This is the floor of a robot's tower, 510 x 360 mm outside. Zero is the mast's axis; x runs along the 510.

- It stands on flat bars 30 mm wide, at x = ±240 and x = 0. M8 bolts go down through them at (±240, ±110), (0, ±128) and (0, ±148).
- Corner posts stand on top, each with an M6 thread in its lower end at (±244.5, ±169.5), directly over the outer bars.
- The 170 mm square mast passes through, and so do winch brackets reaching x = -212 and y = ±112.
- Cable ways below: 56 x 220 at (192, 0) and 60 x 30 at (-70, 136).
- On top: an electronics plate, M5 at (148, ±80); a switch, M4 at (33 and 67, -135); a stand-by battery, M4 at (29 and 151, 146).

Someone may lean on the tower with 150 N, 1.24 m above this floor. We build 40 a year.

Everything here lies in one plane, so I cut it from flat 6 mm aluminium 6061-T6 plate by laser, then countersink, tap and powder coat it. Six millimetres is enough for M4 and M5 threads without separate nuts.

One opening, from x = -222 to 100 and 230 mm wide, clears both the mast and the winch brackets, so the tower can be lowered over the mast. The cable ways repeat those below. Along the two long sides 65 mm of plate remains, of which the small cable way takes 30 on one side, and 33 mm at the narrow end.

The post screws come up from below, exactly where the outer bars lie, so their M6 heads are countersunk flush. That means the posts go on before the frame meets its bars.

The lean makes 150 x 1.24 = 186 N m. Even if only the four bolts at y = ±110 resisted it, each would see 186 / 0.22 / 2 = 420 N, which is little for an M8.

The model, in CadQuery:

```python
"""Floor frame."""

import cadquery as cq

CLEAR = {3: 3.4, 4: 4.5, 5: 5.5, 6: 6.6, 8: 9, 10: 11}  # ISO 273 clearance holes
RAIL_X = 240
WAY_FRONT, WAY_REAR = (192, 0, 56, 220), (-70, 136, 60, 30)  # cable ways from base to tower: x, y, length, width
TOWER_L, TOWER_W, TOWER_R = 510, 360, 12
FLOOR_T = 6
POST_PORT = 10.5
FLOOR_OPENING = (-222, 100, 115)  # from x, to x, half width
TOWER_BOLTS = [(x, y) for x in (-RAIL_X, RAIL_X) for y in (-110, 110)] + [(0, s * y) for s in (-1, 1) for y in (128, 148)]
PANEL_SCREWS = [(148, -80), (148, 80)]
STOW_SENSOR_AT = (50, -135)
SENSOR_SCREW = 17
UNIT_EAR = 6
CASES = {
    "drive": (100, 60, 30, 0, [(x, 0, 0) for x in range(-36, 37, 18)] + [(x, 19, 0) for x in (-27, 0, 27)]),
    "converter": (100, 60, 30, 0, [(x, 0, 0) for x in (-30, 0, 30)]),
    "contactor": (40, 44, 56, 0, [(-12, -8, 0), (12, -8, 0), (0, 14, 0)]),
    "diode": (40, 44, 56, 0, [(-12, -8, 0), (12, -8, 0)]),
    "fuse": (60, 44, 26, 0, [(-20, 0, 0), (20, -12, 0), (20, 12, 0)]),
    "block": (70, 36, 36, 0, [(x, y, 0) for y in (-9, 9) for x in (-24, 0, 24)]),
    "safety": (120, 100, 60, 0, [(x, 0, s) for s in (-1, 1) for x in range(-49, 50, 14)] + [(x, 0, 0) for x in (-36, 0, 36)] + [(36, 30, 0)]),
    "computer": (150, 130, 55, 9, [(x, 0, s) for s in (-1, 1) for x in range(-60, 61, 24)]),
    "switch": (90, 80, 30, 0, [(x, 0, s) for s in (-1, 1) for x in (-28, 0, 28)] + [(-20, -20, 0), (-20, 20, 0)]),
    "router": (70, 80, 26, 0, [(-16, 0, -1), (16, 0, -1), (0, 0, 1)]),
    "inertial": (30, 36, 16, 0, [(0, 0, 1)]),
    "hub": (110, 60, 24, 0, [(x, 0, -1) for x in (-44, -30, 30, 44)] + [(x, 0, 1) for x in (0, 20, 34)]),
    "ranger": (22, 40, 20, 0, [(0, 0, -1)]),
    "lookout": (36, 36, 44, 0, [(0, 0, 1)]),
    "rescue": (110, 50, 60, 0, [(x, y, 0) for y in (-12, 12) for x in (-36, 0, 36)] + [(-18, 0, 0), (18, 0, 0)]),
}
RESCUE_AT = (90, 146)


def ears_of(case):
    return [(s * (CASES[case][0] / 2 + UNIT_EAR), 0) for s in (-1, 1)]


SENSOR_HOLES = [(-SENSOR_SCREW, 0), (SENSOR_SCREW, 0)]


def rounded_plate(x, y, length, width, r):
    return (
        cq.Workplane("XY")
        .box(length, width, FLOOR_T, centered=(True, True, False))
        .edges("|Z")
        .fillet(r)
        .translate((x, y, 0))
    )


frame = (
    rounded_plate(0, 0, TOWER_L, TOWER_W, TOWER_R)
    .cut(rounded_plate(sum(FLOOR_OPENING[:2]) / 2, 0, FLOOR_OPENING[1] - FLOOR_OPENING[0], 2 * FLOOR_OPENING[2], 6))
    .cut(rounded_plate(*WAY_FRONT, 12))
    .cut(rounded_plate(*WAY_REAR, 12))
)

frame = (
    frame.faces(">Z")
    .workplane(origin=(0, 0, 0))
    .pushPoints(TOWER_BOLTS)
    .hole(CLEAR[8])
    .pushPoints(PANEL_SCREWS)
    .hole(5)
    .pushPoints([(STOW_SENSOR_AT[0] + x, STOW_SENSOR_AT[1]) for x, _ in SENSOR_HOLES])
    .hole(4)
    .pushPoints([(RESCUE_AT[0] + x, RESCUE_AT[1]) for x, _ in ears_of("rescue")])
    .hole(4)
)

# Seats for ISO 10642 screws.
frame = (
    frame.faces("<Z")
    .workplane(origin=(0, 0, 0))
    .rarray(TOWER_L - 2 * POST_PORT, TOWER_W - 2 * POST_PORT, 2, 2)
    .cskHole(CLEAR[6], 2 * 1.12 * 6, 90)
)

result = frame
```
